- Visible hood over a shower valve's headwork; it also carries torque from the cross handle to the spindle. Heights count from its open rim.
- Spindle's end at 29, with a Ø10 × 1 washer on it that bears on the bell. A knurled insert, Ø12.04 × 10, ends at the same height and turns the spindle.
- The cross's neck, Ø12.2, rests at 46. Its hexagon spigot reaches 12 mm down, 9 mm across flats at the top, 1.5° draft a side, corners R1. An M5 screw passes through.
- To be cleared: a Ø47 step on the cover behind, up to 3.5; a 17 mm hexagon up to 7.5; a Ø12.4 guide up to 15.5.
- The Ø60.3 cover behind should look narrower than the rim.
- Loads: 5 N m; 150 N sideways at 59.5; 445 N outwards.
- Polished nickel; 12,000 a year.

Hood, collar and inner boss in one piece, at a volume that pays for a die, make this a zinc die casting. It is polished and plated with nickel over copper.

Above the flared rim the side wall is 1.7 to 2 mm, and the die parts on the crest of the rim's bead, 61 mm across, which overhangs the cover. A domed step leads up to a 15 mm collar.

The hexagon socket is 9.15 mm across flats, so 0.15 mm is left for retaining compound. It is 13.5 mm deep, which keeps the spigot off its floor and lets the neck seat on the collar. At the collar's root the sideways load gives 150 × 25.5/290 = 13 MPa.

Inside, an 18 mm boss leaves 3 mm round the insert. Its seat is cast with stock and bored to 12 mm. Beyond it a 10.2 mm pocket takes the washer, which bears on about 54 mm² of a 2.5 mm web.

CAD program (FreeCAD, mm):

```python
"""Bell."""

import FreeCAD as App
import Part
from FreeCAD import Vector
from math import atan2, cos, radians, sin, tan

LEAD = 0.5
EASE = 0.3
POCKET_LEAD = 1
DRAFT = 0.7
CORE_DRAFT = 1.5
SLEEVE_L = 41
HEAD_UP = 30
HEAD_AT = 41
SPINDLE_END = HEAD_AT + HEAD_UP
BELL_AT, BELL_D, BELL_H, BELL_R, BELL_T = SLEEVE_L + 1, 56.6, 31, 2, 2
BEAD_D, BEAD_R, FLARE_H = 61, 1.8, 8
STEP_D, STEP_TOP_D, STEP_H, COLLAR_D, COLLAR_H = 40, 31, 34, 15, 46
SOCKET_BOSS = 18
INSERT_D = 12
INSERT_L = 10
BORE_STOCK = 0.3
DRIVE_AF, DRIVE_L, DRIVE_PLAY, HEX_R, SCREW_HOLE = 9, 12, 0.15, 1, 5.5  # retaining compound fills the play
PLAIN_T = 1
PLAIN_SEAT = 10.2
INSERT_AT, INSERT_FLOOR = SPINDLE_END - INSERT_L, SPINDLE_END - BELL_AT
BELL_WEB = INSERT_FLOOR + PLAIN_T


def lean(height, angle=DRAFT):
    return height * tan(radians(angle))


def section(*corners):
    """A half section through corners (r, z), or (r, z, radius) where it is rounded."""
    points = [Vector(corner[0], 0, corner[1]) for corner in corners]
    stops = []
    for i, corner in enumerate(corners):
        point = points[i]
        if len(corner) == 2:
            stops.append([point])
            continue
        radius = corner[2]
        back = (points[i - 1] - point).normalize()
        ahead = (points[(i + 1) % len(points)] - point).normalize()
        half = back.getAngle(ahead) / 2
        inward = (back + ahead).normalize()
        stops.append([
            point + back * (radius / tan(half)),
            point + inward * (radius / sin(half) - radius),
            point + ahead * (radius / tan(half)),
        ])

    edges = []
    for i, stop in enumerate(stops):
        edges.append(Part.LineSegment(stops[i - 1][-1], stop[0]).toShape())
        if len(stop) == 3:
            edges.append(Part.Arc(*stop).toShape())
    return Part.Face(Part.Wire(edges))


def turned(face):
    """A half section revolved about the Z axis."""
    return face.revolve(Vector(0, 0, 0), Vector(0, 0, 1), 360)


def circles(shape, radius, tolerance):
    """The circular edges of a shape that have about this radius."""
    return [e for e in shape.Edges
            if isinstance(e.Curve, Part.Circle) and abs(e.Curve.Radius - radius) < tolerance]


def hexagon(across_corners, z):
    r = across_corners / 2
    return Part.makePolygon(
        [Vector(r * cos(radians(60 * (i % 6))), r * sin(radians(60 * (i % 6))), z) for i in range(7)])


def drive(across_flats, z, length, draft):
    """A hexagon with round corners that narrows from z down along its length."""
    across_corners = across_flats / cos(radians(30))
    end_corners = (across_flats - 2 * lean(length, draft)) / cos(radians(30))
    body = Part.makeLoft([hexagon(end_corners, z - length), hexagon(across_corners, z)], True)
    return body.makeFillet(HEX_R, [e for e in body.Edges if e.BoundBox.ZLength > length / 2])


def make_bell_casting():
    """The bell as it leaves the die, with stock in the insert's seat."""
    r, collar, boss = BELL_D / 2, COLLAR_D / 2, SOCKET_BOSS / 2
    top, ceiling, crown, mouth = r - lean(BELL_H - FLARE_H), BELL_H - BELL_T, STEP_H - BELL_T, INSERT_AT - BELL_AT
    core, floor = INSERT_D / 2 - BORE_STOCK, INSERT_FLOOR - BORE_STOCK

    def bead(angle):
        a = radians(angle)
        return Vector(BEAD_D / 2 - BEAD_R + BEAD_R * cos(a), 0, BEAD_R + BEAD_R * sin(a))

    # the step's arc leaves the flat at STEP_H tangentially
    run, drop = (STEP_D - STEP_TOP_D) / 2, STEP_H - BELL_H
    step_r, half = (run ** 2 + drop ** 2) / (2 * drop), atan2(drop, run)
    step_start = Vector(STEP_TOP_D / 2, 0, STEP_H)
    step_middle = step_start + Vector(step_r * sin(half), 0, step_r * (cos(half) - 1))
    step_end = Vector(STEP_D / 2, 0, BELL_H)

    inner = Part.makePolygon([
        bead(-90),
        Vector(0, 0, 0),
        Vector(0, 0, COLLAR_H),
        Vector(collar - lean(COLLAR_H - STEP_H), 0, COLLAR_H),
        Vector(collar, 0, STEP_H),
        step_start,
    ])
    step = Part.Arc(step_start, step_middle, step_end).toShape()
    outer = Part.makePolygon([step_end, Vector(top, 0, BELL_H), Vector(r, 0, FLARE_H)])
    flare = Part.BSplineCurve()
    flare.interpolate(
        Points=[Vector(r, 0, FLARE_H), bead(40)],
        InitialTangent=Vector(r - top, 0, FLARE_H - BELL_H),
        FinalTangent=Vector(sin(radians(40)), 0, -cos(radians(40))),
    )
    rim = Part.Arc(bead(40), bead(-25), bead(-90)).toShape()

    bell = turned(Part.Face(Part.Wire(inner.Edges + [step] + outer.Edges + [flare.toShape(), rim])))
    bell = bell.makeFillet(BELL_R, circles(bell, top, 0.01))
    bell = bell.makeFillet(0.7, circles(bell, collar, 0.2))

    # the hollow, round a boss for the insert
    hollow = turned(section(
        (0, 0), (top - BELL_T + lean(ceiling, CORE_DRAFT), 0), (top - BELL_T, ceiling, 1),
        (STEP_D / 2 - 1, ceiling, 1), (STEP_TOP_D / 2, crown, 2),
        (boss + lean(crown - mouth, CORE_DRAFT), crown, 1.5), (boss, mouth, LEAD), (core, mouth),
        (core - lean(INSERT_L, CORE_DRAFT), floor, LEAD), (0, floor)))

    socket = drive(DRIVE_AF + DRIVE_PLAY, COLLAR_H, DRIVE_L + 1.5, CORE_DRAFT)
    socket_end = min(socket.Faces, key=lambda f: f.CenterOfMass.z)
    socket = socket.makeFillet(0.4, socket_end.Edges)

    screw_hole = Part.makeCone(
        SCREW_HOLE / 2, SCREW_HOLE / 2 + lean(STEP_H - floor, 3), STEP_H - floor, Vector(0, 0, floor))
    return bell.cut(hollow).cut(socket).cut(screw_hole)


r, mouth = INSERT_D / 2, INSERT_AT - BELL_AT
seat = turned(section(
    (0, mouth), (r + EASE, mouth), (r, mouth + POCKET_LEAD), (r, INSERT_FLOOR),
    (PLAIN_SEAT / 2, INSERT_FLOOR), (PLAIN_SEAT / 2, BELL_WEB), (0, BELL_WEB)))

result = make_bell_casting().cut(seat)
Part.show(result)
```
